This compound gear takes the drive from a servo's motor pinion and passes it to the second gear. Zero height is its own underside.
- Turns freely on a fixed 1.5 mm steel pin, at up to 1,960 rpm.
- Driven by a brass pinion 9 mm away: 9 teeth, module 0.3, 20°, shift +0.35, from -0.45 to 1.45.
- Drives a PBT-GF30 wheel, also 9 mm away on the same side: 50 teeth, module 0.3, shift -0.35, from 1.25 to 3.05. It passes over this gear.
- Another gear on the same pin starts at 3.3.
- Torque at stall: 17 mN m.
- Greased, inside a sealed case.
- Yearly need: 50,000.

Two meshes at 9 mm and module 0.3 each need 60 teeth in all, so the wheel has 51 and the pinion 10. They are moulded as one, which keeps them in line and saves a joint. PA6-GF30 runs against brass below and PBT above, so its teeth never mesh with their own kind.

Height is short. The wheel is 1 mm thick, which leaves 0.25 under the next wheel passing over it. The pinion runs on up to 3.25, covering that wheel's whole face and stopping 0.05 below the next gear.

At stall the pinion's teeth carry 17 / 1.5 = 11 N. A shift of +0.35 thickens their roots and leaves 0.46 mm of plastic round the bore. The bore is drilled and reamed to 1.53, since a moulded hole would wander too far for such fine teeth.

CAD program (CadQuery, mm):

```python
"""First gear."""

from math import acos, cos, pi, radians, sin, tan
import cadquery as cq

PRESSURE_ANGLE = 20
FAST_BACKLASH = 0.08
WHEEL_1 = (0.3, 51, -0.35, 0.9, FAST_BACKLASH)
PINION_1 = (0.3, 10, 0.35, 0.95, FAST_BACKLASH)
WHEEL_1_FACE = 1
WHEEL_2_FACE = 1.8
END_PLAY = 0.05
GEAR_GAP = 0.25
Z_GEAR_1 = 22.25
Z_GEAR_2 = Z_GEAR_1 + WHEEL_1_FACE + GEAR_GAP
Z_GEAR_3 = Z_GEAR_2 + WHEEL_2_FACE + GEAR_GAP
GEAR_1_H = Z_GEAR_3 - END_PLAY - Z_GEAR_1
GEAR_BORE = 1.53
PIN_LEAD_IN = 0.1


def polar(r, angle):
    return r * cos(angle), r * sin(angle)


def tip_radius(gear):
    module, teeth, shift, addendum, _ = gear
    return module * (teeth / 2 + shift + addendum)


def toothing(gear, z=0, turn=0):
    """An involute spur outline with full round roots at height z, with a tooth on +x, or so many pitches further on."""
    module, teeth, shift, _, thinning = gear
    alpha, pitch = radians(PRESSURE_ANGLE), 2 * pi / teeth
    base, root, tip = module * teeth / 2 * cos(alpha), module * (teeth / 2 - 1.25 + shift), tip_radius(gear)
    involute = lambda a: tan(a) - a
    half = lambda r: (pi / 2 + 2 * shift * tan(alpha) - thinning) / teeth + involute(alpha) - involute(acos(base / r))
    foot = max(base, root)
    for _ in range(8):  # the flank ends where the root's round is tangent to it
        gap = pitch / 2 - half(foot)
        bottom = foot * (cos(gap) - sin(gap) * tan(pi / 4 - (acos(base / foot) + gap) / 2))
        foot = max(base, foot + root - bottom)
    middle = (foot + tip) / 2
    outline = cq.Workplane("XY", origin=(0, 0, z)).moveTo(*polar(foot, turn * pitch - half(foot)))
    for k in range(teeth):
        a = (k + turn) * pitch
        outline = (
            outline
            .threePointArc(polar(middle, a - half(middle)), polar(tip, a - half(tip)))
            .threePointArc(polar(tip, a), polar(tip, a + half(tip)))
            .threePointArc(polar(middle, a + half(middle)), polar(foot, a + half(foot)))
            .threePointArc(polar(root, a + pitch / 2), polar(foot, a + pitch - half(foot)))
        )
    return outline.close()


def pin_bore(length):
    """A gear's bore from z = 0 up, with a lead-in at its lower end."""
    r = GEAR_BORE / 2
    return (
        cq.Workplane("XZ")
        .polyline([(0, 0), (r + PIN_LEAD_IN, 0), (r, PIN_LEAD_IN), (r, length), (0, length)])
        .close()
        .revolve(360, (0, 0, 0), (0, 1, 0))
    )


wheel = toothing(WHEEL_1).extrude(WHEEL_1_FACE)
pinion = toothing(PINION_1, WHEEL_1_FACE, turn=0.5).extrude(GEAR_1_H - WHEEL_1_FACE)

result = wheel.union(pinion).cut(pin_bore(GEAR_1_H))
```
